First gear of a small servo, fixed for good on the motor's shaft. The motor gives 1.8 mN m at stall, runs at 41,000 rpm and reverses constantly.

Take the motor's front face as zero. The shaft is 0.8 mm, with a knurl raised to 0.88 mm from 0.65 to 1.85 mm. The mating wheel has module 0.2, 47 teeth, profile shift -0.45, and lies between 0.7 and 1.3 mm, its axis 5.6 mm from the motor's. The motor's nose, 2.6 mm across, ends at 0.5 mm. The wheel is lowered into mesh along its axis or the pinion is, so the teeth must find each other. Greased; 50,000 a year.

The centre distance settles the count: 2 x 5.6 / 0.2 - 47 = 9 teeth. So few teeth would be undercut, and the root has to leave metal round the shaft. A profile shift of +0.45 balances the wheel's and puts the root at 1.48 mm, 0.34 mm outside the bore.

Module 0.2 suits metal injection moulding. I use 420 stainless and leave it annealed, because the thin rim has to stretch over the knurl without splitting.

The bore is 0.8 mm, pressed on the 0.88 mm knurl. The pinion is 1.2 mm long, twice the wheel's face, because the press fit needs the length more than the teeth do: they carry only 1.8 mN m / 0.9 mm = 2 N. The bore's mouth has a 0.1 mm lead-in, and the free tooth ends are chamfered 0.15 mm.

The model, in build123d:

```python
"""Motor pinion. Its end next to the motor lies on z = 0, 0.65 in front of the motor's front face; +z points away from the motor."""

import math
from build123d import *

LEAD_IN = 0.3
PRESSURE_ANGLE, TOPPING, ROOT_FILLET, TOOTH_CHAMFER = 20, 0.15, 0.3, 0.15
MOTOR_PINION = (0.2, 9, 0.45, 0.01)
FACE_MOTOR = 1.2
PIN_CHAMFER = 0.1
MOTOR_SHAFT_D = 0.8
UP = (Align.CENTER, Align.CENTER, Align.MIN)


def edges_at(builder, z):
    return builder.edges().filter_by(lambda edge: all(abs((edge @ t).Z - z) < 1e-3 for t in (0, 1)))


def tip_d(gear):
    module, teeth, shift, _ = gear
    return module * (teeth + 2 + 2 * shift - 2 * TOPPING * (shift > 0))


def root_d(gear):
    module, teeth, shift, _ = gear
    return module * (teeth - 2.5 + 2 * shift + 2 * TOPPING * (shift < 0))


def flank(gear, radius):
    """Half the angle that an involute tooth takes up at a radius."""
    module, teeth, shift, thinning = gear
    alpha = math.radians(PRESSURE_ANGLE)
    base = module * teeth / 2 * math.cos(alpha)
    roll = math.acos(min(base / radius, 1))
    thick = module * (math.pi / 2 + 2 * shift * math.tan(alpha)) - thinning
    return thick / (module * teeth) + math.tan(alpha) - alpha - math.tan(roll) + roll


def polar(radius, angle):
    return radius * math.cos(angle), radius * math.sin(angle)


def tooth_gaps(gear):
    """All the gaps of a gear, with filleted roots and a tooth on +x."""
    module, teeth, *_ = gear
    root, tip, pitch, blend = root_d(gear) / 2, tip_d(gear) / 2 + 0.01, 2 * math.pi / teeth, ROOT_FILLET * module
    start = max(root + blend, module * teeth / 2 * math.cos(math.radians(PRESSURE_ANGLE)))
    radii = [start + (tip - start) * (k / 4) ** 1.5 for k in range(5)]
    side = [(root, flank(gear, start) + blend / root), (root + blend, flank(gear, start)), *((r, flank(gear, r)) for r in radii)]
    near, far = [polar(r, angle) for r, angle in side], [polar(r, pitch - angle) for r, angle in side]
    with BuildSketch(mode=Mode.PRIVATE) as gap:
        with BuildLine():
            ThreePointArc(near[0], polar(root, pitch / 2), far[0])
            for (foot, heel, *involute), sense in ((near, -1), (far, 1)):
                RadiusArc(foot, heel, sense * blend)
                if start > root + blend:
                    Line(heel, involute[0])
                ThreePointArc(*involute[:3])
                ThreePointArc(*involute[2:])
            Polyline(near[-1], polar(tip + module, pitch / 2), far[-1])
        make_face()
    return Sketch([gap.face().rotate(Axis.Z, 360 * k / teeth) for k in range(teeth)])


def socket(d, depth, lead_in=LEAD_IN):
    """The room of a hole along +z, with a lead-in at its mouth; here it goes right through."""
    with BuildPart(mode=Mode.PRIVATE) as hole:
        with BuildSketch(Plane.XZ):
            Polygon((0, 0), (d / 2 + lead_in, 0), (d / 2, lead_in), (d / 2, depth), (0, depth), align=None)
        revolve(axis=Axis.Z)
    return hole.part


with BuildPart() as gear:
    Cylinder(tip_d(MOTOR_PINION) / 2, FACE_MOTOR, align=UP)
    chamfer(edges_at(gear, FACE_MOTOR), TOOTH_CHAMFER)
    extrude(tooth_gaps(MOTOR_PINION), amount=FACE_MOTOR, mode=Mode.SUBTRACT)
    add(socket(MOTOR_SHAFT_D, FACE_MOTOR, PIN_CHAMFER), mode=Mode.SUBTRACT)

result = gear.part
```
